- Brings a status light from a circuit board to the front glass of a car charging station, where the driver sees it as a small round lamp.
- Datum: the rear face of the cover's front plate, on the lamp's axis.
- Ahead of the datum: a 3.8 mm hole through the 2.5 mm plate, then a 4 mm hole in 1 mm foam tape, then the glass at 3.5 mm. The tape alone holds the glass, so the pipe must not push on it.
- Behind the datum: the board's face at 16.5 mm, with the light source on the axis. The pipe must not touch either.
- A display opening in the plate begins 3.1 mm below the axis.
- The pipe is fitted from behind and has to stay in place without the board's help.
- The glass keeps the weather out. The air inside reaches 40 + 18 W / (0.1 m² × 5.5 W/m²K) = 73 °C.
- Yearly need: 20,000.

Light has to cross 20 mm from board to glass, through a hole only 3.8 mm wide. A solid rod of clear polycarbonate does this and stays stiff at 73 °C.

A 6 mm flange, 1.5 mm thick, rests against the back of the plate and is bonded there. It sets the depth and carries the rod. Its 3 mm radius keeps it on the plate, 0.1 mm short of the display opening.

The front stem is 3.6 mm at the flange, which leaves 0.1 mm all round in the hole. It is 3.1 mm long and stops 0.4 mm behind the glass, so a slightly long part can't push the pane off its tape. The rear stem ends 13.5 mm behind the plate and leaves 3 mm above the board for the light source.

The pipe is injection moulded, with parting and gate at the flange. Both stems taper away from it, to 3.5 mm in front and 3 mm behind, so each half of the mould lets go and neither end face carries a gate mark.

The part in build123d (millimetres):

```python
"""Light pipe."""

from build123d import *

DEPTH = 115
GLASS_T = 3
TAPE_T = 1
PLATE_T = 2.5
FACE_Z = DEPTH - GLASS_T - TAPE_T
PLATE_Z = FACE_Z - PLATE_T
LAMP_D = 3.6
UI_Z = 92
UP = (Align.CENTER, Align.CENTER, Align.MIN)
DOWN = (Align.CENTER, Align.CENTER, Align.MAX)

with BuildPart() as pipe:
    Cone(LAMP_D / 2, LAMP_D / 2 - 0.05, PLATE_T + TAPE_T - 0.4, align=UP)
    Cone(LAMP_D / 2 - 0.3, LAMP_D / 2, PLATE_Z - UI_Z - 3, align=DOWN)
    Cylinder(3, 1.5, align=DOWN)

result = pipe.part
```
